Wanted: the internal gear that turns a leg crank through 90° inside a wheel. Depths run rearward from 0.2 mm behind a fixed plate.

- Meshes with three planets: 27 teeth, module 0.8, 20°, axes at radius 21.6, depth 1.8 to 9.8.
- Carries the crank by three posts, radius 35 to 41 and 11° wide, whose ends lie at depth 1. 2.9 mm screws enter them from behind at radius 38.
- Three fixed ribs, 14° wide, start at radius 37.5. The gear must stop on them at both ends of its travel, with 4.2 N m.
- In the middle of each rib, at depth 5, a 3 mm sprung ball points inward from radius 37.2. It stands out up to 0.9 mm and presses with 6.7 N near full reach. The three must hold the gear with 0.3 N m at each end of travel, then let go.
- A fixed wall lies at depth 10.5.
- Five a year.

The planets fix the ring at 81 teeth: 27 + 2 × 27. Cutting internal teeth for five gears a year would be dear, and a tooth only 1.2 mm thick is too fine for a filament nozzle, so I print it in resin. It lies flat, so no support touches a flank.

The gear is 10 mm wide and covers the planets' full faces. Its outside is 37 mm in radius. Three lugs, 16° wide, reach radius 41. They seat the posts 1 mm deep, take the screws, and meet the ribs: 120 − 14 − 16 leaves the 90° of travel.

Each ball has a notch at either end of travel, with a 15° ramp toward the other end. With 7° of friction the three hold 3 × 6.7 × tan 22° × 37 mm = 0.30 N m. About 2.7 mm of wall remains between notch and tooth root.

A 1 mm lip runs over the front of the teeth, with a gap through which the mesh can be seen and greased.

CAD program (CadQuery, mm):

```python
"""Ring gear. Origin on the axis, at its front."""

import math
import cadquery as cq

PLAY = 0.2  # a side, on printed slides
LEGS = (90, 210, 330)
TRAVEL = 90
SPIRAL_R = 41
POST_ANGLE = 112
POST_FROM = 35
POST_ARC = 11
POST_SINK = 1  # into the ring gear
POST_SCREW_R = (POST_FROM + SPIRAL_R) / 2
MODULE = 0.8
PRESSURE_ANGLE = 20
RING_TEETH = 81
THINNING = 0.1  # off each tooth, so 0.2 of backlash in a mesh
RING_FACE = 10
RING_FLANGE = (31, 1)  # inner radius and thickness of the lip over the teeth
RING_WINDOW = (0, 52)  # the lip is left off between these angles, to see and grease the mesh
RING_HOLE_D = 3.1
RING_R = 37
LUG_ARC = 16
PLUNGER_BALL = 3
PLUNGER_STROKE = 0.9
DETENT_GAP = 0.2  # between the plunger's nose and the ring gear
DETENT_PRESS = 0.1  # the ball rests so far in, on its ramp, and holds the lug against its stop
DETENT_RAMP = 15  # degrees
DETENT_FLANK = (4, 1.5)  # lengths of the ramp above and below the ball
FIT = 0.1  # a side, on printed pilots
TAPPING_HEAD = (5.5, 2.4)
COUNTERBORE_D = 6.2


def polar(radius, angle):
    return radius * math.cos(math.radians(angle)), radius * math.sin(math.radians(angle))


POSTS = tuple(POST_ANGLE + a - LEGS[0] for a in LEGS)
RIB_ARC = 120 - TRAVEL - LUG_ARC
STOP_RIBS = tuple(a + (LUG_ARC + RIB_ARC) / 2 for a in POSTS)
PLUNGER_R = RING_R + DETENT_GAP
BALL_R = PLUNGER_R - PLUNGER_STROKE + DETENT_PRESS + PLUNGER_BALL / 2
RING_SCREW_Y = RING_FACE - TAPPING_HEAD[1] - PLAY


def level(y):
    """A plane seen from the front, at depth y. A negative extrusion runs to the rear."""
    return cq.Workplane("XZ", origin=(0, y, 0))


def sectors(inner, outer, arc, angles):
    """Ring sectors, arc degrees wide about each of the angles."""
    sketch = level(0)
    for angle in angles:
        a, b = angle - arc / 2, angle + arc / 2
        sketch = (
            sketch.moveTo(*polar(outer, a))
            .threePointArc(polar(outer, angle), polar(outer, b))
            .lineTo(*polar(inner, b))
            .threePointArc(polar(inner, angle), polar(inner, a))
            .close()
        )
    return sketch


def toothed(teeth, inner, outer, thicker, start=0):
    """An outline of involute teeth between two radii, the first tooth at the angle start."""
    pitch = MODULE * teeth / 2
    base = pitch * math.cos(math.radians(PRESSURE_ANGLE))

    def involute(radius):
        roll = math.acos(min(base / radius, 1))
        return math.tan(roll) - roll

    def half(radius):
        return math.degrees((math.pi * MODULE / 2 + thicker) / (2 * pitch) + involute(pitch) - involute(radius))

    step = 360 / teeth
    sketch = level(0).moveTo(*polar(inner, start - half(inner)))
    for a in (start + k * step for k in range(teeth)):
        sketch = (
            sketch.threePointArc(polar(pitch, a - half(pitch)), polar(outer, a - half(outer)))
            .threePointArc(polar(outer, a), polar(outer, a + half(outer)))
            .threePointArc(polar(pitch, a + half(pitch)), polar(inner, a + half(inner)))
            .threePointArc(polar(inner, a + step / 2), polar(inner, a + step - half(inner)))
        )
    return sketch.close()


pitch = MODULE * RING_TEETH / 2
ring = level(0).circle(RING_R).extrude(-RING_FACE)

# stop lugs, with seats for the posts in front and for the screws' heads behind
ring = ring.union(sectors(RING_R - 1, SPIRAL_R, LUG_ARC, POSTS).extrude(-RING_FACE))
ring = ring.cut(sectors(POST_FROM - FIT, SPIRAL_R + 1, POST_ARC + 0.3, POSTS).extrude(-POST_SINK))
ring = ring.cut(
    level(RING_SCREW_Y)
    .polarArray(POST_SCREW_R + COUNTERBORE_D / 2, POST_ANGLE, 360, 3)
    .slot2D(2 * COUNTERBORE_D, COUNTERBORE_D)
    .extrude(-RING_FACE)
)
ring = ring.cut(
    level(0)
    .polarArray(POST_SCREW_R, POST_ANGLE, 360, 3)
    .circle(RING_HOLE_D / 2)
    .extrude(-RING_FACE)
)
ring = ring.cut(
    toothed(RING_TEETH, pitch - MODULE, pitch + 1.25 * MODULE, THINNING, LEGS[0]).extrude(-RING_FACE)
)

# a notch for each ball at either end of the travel, with its ramp toward the other end
above, below = DETENT_FLANK
face, top = -PLUNGER_BALL / 2, PLUNGER_BALL / 2
for angle in STOP_RIBS:
    for turn, side in ((0, 1), (TRAVEL, -1)):
        notch = (
            level(0)
            .transformed(
                offset=(*polar(BALL_R, angle + turn), 0),
                rotate=(0, 0, angle + turn - side * DETENT_RAMP),
            )
            .polyline([(face, -side * below), (0, side * (face - below)), (top, side * above), (face, side * above)])
            .close()
            .extrude(-RING_FACE)
        )
        ring = ring.cut(notch)

first, last = RING_WINDOW
ring = ring.union(
    sectors(RING_FLANGE[0], pitch + 2 * MODULE, 360 - last + first, [180 + (first + last) / 2])
    .extrude(-RING_FLANGE[1])
)

result = ring
```
